Body of a cryogenic vacuum pump: it joins the inlet flange to the base plate and keeps the air off the cold surfaces inside.

- Front: it stands on the floor of the flange's weld socket, 203.4 mm bore and 7 mm deep. That floor is the datum.
- Rear: it meets the base's 203.2 mm rim 334 mm behind the datum. A 200.0 mm spigot on the base enters it by 4 mm.
- A cold shield inside is 194.6 mm across its rivet heads and must not be touched.
- Full vacuum inside, down to 10⁻⁹ mbar, with 1 bar outside; buckling factor at least 3. During warming, up to 0.3 bar gauge inside.
- The pump hangs from the flange in any attitude. What hangs behind weighs up to 21 kg and ends 517 mm behind the datum.
- Warm nitrogen at 65 °C; no oil, paint or zinc facing the vacuum.
- 600 a year.

Buckling is the load to check, because the pressure acts from outside. I use a plain 304L cylinder, 203.2 mm outside with a 1.5 mm wall. By the short-cylinder formula it buckles at 2.42 × 193,000 × (1.5 / 201.7)^2.5 / (0.93 × 1.62) = 1.5 MPa, or 15 bar. That is far above the factor of 3, so it needs no stiffening ribs.

Weight hardly matters. With all 21 kg at the far end, bending gives 206 N × 517 mm / 47,600 mm³ = 2.2 MPa.

The sheet is cut to its girth, rolled, seam-welded and polished, which needs no special tooling at 600 a year. 304L welds well and needs no coating in vacuum. The 200.2 mm bore slips over the base's spigot with 0.2 mm to spare and clears the shield's rivets by 2.8 mm all round. Both ends stay square, without bevels, since their edges are melted into the girth welds.

CAD program (FreeCAD, mm):

```python
"""Shell."""

import FreeCAD as App
import Part
from FreeCAD import Vector

SHELL_D = 203.2
SHELL_T = 1.5
SHELL_X = 4
SEAM_X = 338
SHELL_BORE = SHELL_D - 2 * SHELL_T

inner = SHELL_BORE
outer = SHELL_D
length = SEAM_X - SHELL_X

shell = Part.makeCylinder(outer / 2, length, Vector(0, 0, 0))
bore = Part.makeCylinder(inner / 2, length, Vector(0, 0, 0))

result = shell.cut(bore)
Part.show(result)
```
